Job: a gear that is also the crank for both wings of a small aircraft, at 900 rpm. Peak torque is 0.17 N m. Teeth run dry.

Datum: the plane where the crank pin's collar bears on this part; positions are measured aft.

- **Crank pin:** axis 9.8 mm from the gear's. Its knurled seat is 2.07 mm across and 7.25 mm long. The connecting rod pulls and pushes with up to 28 N near the ends of its stroke, 1.8 mm ahead of the datum.
- **Bush:** knurled, 3.57 mm across, from 1.65 mm to a flange at 10.05 mm. It is pressed in from behind.
- **Driving pinion:** 9 teeth, module 0.5, 20°, profile shift +0.35, tip 5.85 mm, on an axis 15.75 mm away, from 3.45 to 7.85 mm. The ratio is 6:1.
- **Wheel on the pinion's axis:** 20.7 mm across, starting at 7.85 mm. The teeth here must stay ahead of it.

The aircraft is weighed in grams, so keep this part light. We make 10 a year.

Acetal is light, runs dry against a metal pinion and grips knurled seats. The blank is turned, milled front and back, then hobbed with 54 teeth and a −0.35 shift. The peak tooth force is 0.17/0.0135 = 12.6 N. The shift and the backlash thin the teeth to 0.88 mm at the root. With the whole force at the tip of one tooth, 1.1 mm up, a 3 mm face sees 6 × 12.6 × 1.1/(3 × 0.88²) = 36 MPa in bending. Acetal teeth stand about 40 MPa for a million turns, which is 18 hours at 900 rpm, so 3 mm is enough, but with little to spare. The 0.12 mm of backlash is taken here, not off the small pinion.

The teeth end at 7.45 mm, 0.4 mm ahead of the neighbouring wheel. A 6 mm hub, 8.3 mm long, supports most of the bush. The crank pin's 2.0 mm hole goes through a 5 mm boss and the full web, because the offset rod force tries to tip the pin. The boss passes the pinion's tips with 0.5 mm to spare.

A curved pocket, 2.2 mm deep, lightens the back away from the pin. It leaves a 0.8 mm web and about 1.5 mm of rim under the teeth.

The part in CadQuery (millimetres):

```python
"""Crank gear. The crank pin's seat runs through boss and web."""

import math
import cadquery as cq

CRANK_R = 9.8
END_PLAY = 0.1
EDGE_BREAK = 0.15  # chamfer at the mouth of the bush's hole
MODULE, PRESSURE_ANGLE = 0.5, 20
CRANK_TEETH = 54
SECOND_SHIFT = 0.35
BACKLASH = 0.12  # all taken off the wheels
HUB_L = 7  # of the compound gear: the driving pinion and the wheel on its axis
CRANK_GEAR_W, CRANK_HUB_D, CRANK_BOSS_D = 3, 6, 5
BUSH_SEAT_D = 3.5
BUSH_L = 8.8
BUSH_FLANGE_T = 0.4
POCKET_R, POCKET_W, POCKET_DEPTH, POCKET_ARC = 7.2, 8, 2.2, 220  # a lightening pocket in the crank gear's back
FRONT_T = 1
FRONT_BAY = 18.9
MIDDLE_X = FRONT_T + FRONT_BAY
PIVOT_L = 12.2
AXLE_FLANGE_T = 0.5
HUB_BACK = MIDDLE_X - AXLE_FLANGE_T - END_PLAY / 2  # back of the compound gear and of the bush's flange
GEAR_X = HUB_BACK - HUB_L  # front of the compound gear
ROD_T = 2.5
ROOT_X = FRONT_T + PIVOT_L / 2  # middle of the connecting rod
ROD_X = ROOT_X - ROD_T / 2
COLLAR_T = 0.5
CRANK_SEAT_D = 2
CRANK_BOSS_X = ROD_X + ROD_T + END_PLAY / 2 + COLLAR_T
CRANK_FACE_X = GEAR_X + 1


def polar(r, degrees):
    return r * math.cos(math.radians(degrees)), r * math.sin(math.radians(degrees))


def tip_diameter(teeth, shift):
    return MODULE * (teeth + 2 + 2 * shift)


def gear_sketch(teeth, shift, backlash=0.0):
    """Involute spur teeth, the first one on +x."""
    alpha, pitch = math.radians(PRESSURE_ANGLE), MODULE * teeth / 2
    base, tip = pitch * math.cos(alpha), tip_diameter(teeth, shift) / 2
    root = tip - 2.25 * MODULE
    half = (MODULE * (math.pi / 2 + 2 * shift * math.tan(alpha)) - backlash) / (2 * pitch) + math.tan(alpha) - alpha
    radii = [max(base, root), (max(base, root) + tip) / 2, tip]
    flank = [(r, math.degrees(half - math.tan(math.acos(base / r)) + math.acos(base / r))) for r in radii]
    step, foot = 360 / teeth, flank[0][1]
    sketch = cq.Workplane("XY").moveTo(*polar(root, -foot))
    for k in range(teeth):
        at = k * step
        rising = [polar(r, at - a) for r, a in flank]
        falling = [polar(r, at + a) for r, a in reversed(flank)]
        if root < base:
            sketch = sketch.lineTo(*rising[0])
        sketch = (
            sketch.threePointArc(rising[1], rising[2])
            .threePointArc(polar(tip, at), falling[0])
            .threePointArc(falling[1], falling[2])
        )
        if root < base:
            sketch = sketch.lineTo(*polar(root, at + foot))
        sketch = sketch.threePointArc(polar(root, at + step / 2), polar(root, at + step - foot))
    return sketch.close()


CRANK_HUB_FRONT, CRANK_HUB_BACK = (HUB_BACK - CRANK_BOSS_X - ahead for ahead in (BUSH_L - END_PLAY, BUSH_FLANGE_T))
CRANK_GEAR_FRONT = CRANK_FACE_X - CRANK_BOSS_X
CRANK_GEAR_BACK = CRANK_GEAR_FRONT + CRANK_GEAR_W

wheel = gear_sketch(CRANK_TEETH, -SECOND_SHIFT, BACKLASH).extrude(CRANK_GEAR_W).translate((0, 0, CRANK_GEAR_FRONT))
hub = (
    cq.Workplane("XY", origin=(0, 0, CRANK_HUB_FRONT))
    .circle(CRANK_HUB_D / 2)
    .extrude(CRANK_HUB_BACK - CRANK_HUB_FRONT)
)
gear = wheel.union(hub).faces(">Z").workplane().cskHole(BUSH_SEAT_D, BUSH_SEAT_D + 2 * EDGE_BREAK, 90)

pocket_inner, pocket_outer = POCKET_R - POCKET_W / 2, POCKET_R + POCKET_W / 2
pocket_start, pocket_end = 180 - POCKET_ARC / 2, 180 + POCKET_ARC / 2
pocket = (
    cq.Workplane("XY", origin=(0, 0, CRANK_GEAR_BACK))
    .moveTo(*polar(pocket_outer, pocket_start))
    .threePointArc(polar(pocket_outer, 180), polar(pocket_outer, pocket_end))
    .tangentArcPoint(polar(pocket_inner, pocket_end), relative=False)
    .threePointArc(polar(pocket_inner, 180), polar(pocket_inner, pocket_start))
    .tangentArcPoint(polar(pocket_outer, pocket_start), relative=False)
    .close()
    .extrude(-POCKET_DEPTH)
)
gear = gear.cut(pocket)

boss = cq.Workplane("XY", origin=(CRANK_R, 0, 0)).circle(CRANK_BOSS_D / 2).extrude(CRANK_GEAR_FRONT)
gear = gear.union(boss).faces("<Z").workplane(origin=(CRANK_R, 0, 0)).hole(CRANK_SEAT_D)

result = gear
```
